The drag of a fishing reel is set by a star-shaped nut on the crank. This plate gives the star its clicks and keeps it from being unscrewed off the shaft.

- Shaft: 7 mm thick with two flats 4.96 mm apart. It rises from a shoulder 8 mm across, with flats 5.96 mm apart.
- The plate rests on that shoulder and is clamped by the handle arm above. It must turn with the shaft.
- In the star below, a sprung pin, 2 mm thick with a domed tip, rubs on the plate at 7.5 mm from the axis.
- Star thread: 0.5 mm pitch. The drag goes from 0 to 60 N over 0.7 mm of travel, and one click may change it by 5 N at most.
- Radius available: 10.3 mm; thickness: 1.2 mm.
- Exposed to salt water and sand.
- 3,000 a year.

A 5 N step is 0.058 mm of travel, so at least nine clicks a turn are needed. I take sixteen: 0.5 / 16 = 0.031 mm, or 2.7 N each.

They are plain holes of 1.3 mm, at 7.5 mm radius. The pin's dome dips about 0.2 mm into them, enough to feel and easy to push out of again. About 1.6 mm of metal remains between holes.

The plate is 420 stainless, 0.8 mm thick, laser cut and then hardened, since the pin scrapes over the same track for years.

The middle hole is 7.34 × 5.24 mm with rounded corners. It drops over the flatted shaft with a little play but can't pass the shoulder, so the handle clamps it there. At 19 mm across, the plate covers the pin's track with 1 mm to spare and overlaps the star's hub, which stops against it when unscrewed.

CAD program (CadQuery, mm):

```python
"""Click plate."""

import cadquery as cq

HANDLE_FLATS = 5
STAR_ANGLE = 78.8
CLICK_R = 7.5
CLICK_HOLES = 16
CLICK_T = 0.8
HANDLE_ANGLE = -24.5


def handle_key(play):
    return (
        cq.Workplane("XY")
        .rect(2 * (3.55 + play), HANDLE_FLATS + 2 * play)
        .extrude(CLICK_T)
        .edges("|Z")
        .fillet(1.05)
    )


result = (
    cq.Workplane("XY")
    .circle(19 / 2)
    .polarArray(CLICK_R, STAR_ANGLE - HANDLE_ANGLE, 360, CLICK_HOLES)
    .circle(1.3 / 2)
    .extrude(CLICK_T)
    .cut(handle_key(0.12))
)
```
